Inside a robot's sloping head, one part holds the touchscreen and two loudspeakers, and is fitted from below as a unit. Positions are (u, v) in mm: u from the centreline, v up the slope from its lower edge.
- Head: four bosses with M4 threads at (±135, 33) and (±150, 165). Their ends form the mounting plane.
- Touchscreen: 236 by 154, 520 g, centred at (0, 104). It has M3 threads at (±100, 49 and 159), and sockets and leads at the middle of its back.
- Speakers: 68 by 54, 80 g each, centred at (±162, 74). They have M3 threads 24 to each side on the same line, and the lead leaves at the centre.
- A finger presses the screen with up to 50 N.
- 120 a year.

All the fixings lie in one plane, so this is a flat plate: 5052-H32, 2 mm thick, laser-cut with every hole in one pass. Screen and speakers screw on first, and the loaded plate then goes up against the bosses with four M4 screws.

It measures 400 by 164 mm, enough to reach the speakers' outer screws and the upper bosses. The corners are rounded to 20 mm.

A window of 160 by 90 mm behind the screen gives access to its sockets, and a 14 mm hole behind each speaker passes its lead.

The window costs little stiffness, because the screen itself bridges the middle. The plate bends only over the 38 to 50 mm between the screen's screws and the bosses. Count only the two 37 mm strips that run above and below the window, in line with the screws and bosses. A push of 50 N at the middle of the screen puts 25 N on each side, and that is about 0.3 mm. At a corner nearly all 50 N goes through one strip to one boss: up to 1.2 mm, with about 100 MPa in the plate, which yields at 160 MPa or more.

CAD program (CadQuery, mm):

```python
"""Screen carrier."""

import cadquery as cq

CLEAR = {3: 3.4, 4: 4.5, 5: 5.5, 6: 6.6, 8: 9, 10: 11}
BRACKET_T = 2
WINDOW_V = 104
GRILLE_U = 162
GRILLE_V = 74
SCREEN_PLATE = (400, 22, 186)
SCREEN_BOSSES = [(s * u, v) for u, v in ((135, 33), (150, 165)) for s in (1, -1)]
SCREEN_SCREWS = [(u, WINDOW_V + v) for u in (-100, 100) for v in (-55, 55)]
SPEAKER_SCREWS = [(s * GRILLE_U + u, GRILLE_V) for s in (1, -1) for u in (-24, 24)]

window = (
    cq.Workplane("XY")
    .center(0, WINDOW_V)
    .rect(160, 90)
    .extrude(BRACKET_T)
    .edges("|Z")
    .fillet(10)
)

plate = (
    cq.Workplane("XY")
    .center(0, (SCREEN_PLATE[1] + SCREEN_PLATE[2]) / 2)
    .rect(SCREEN_PLATE[0], SCREEN_PLATE[2] - SCREEN_PLATE[1])
    .extrude(BRACKET_T)
    .edges("|Z")
    .fillet(20)
    .cut(window)
    .faces(">Z")
    .workplane(origin=(0, 0, 0))
    .pushPoints(SCREEN_BOSSES)
    .hole(CLEAR[4])
    .pushPoints(SCREEN_SCREWS + SPEAKER_SCREWS)
    .hole(CLEAR[3])
    .pushPoints([(s * GRILLE_U, GRILLE_V) for s in (1, -1)])
    .hole(14)
)

result = plate
```
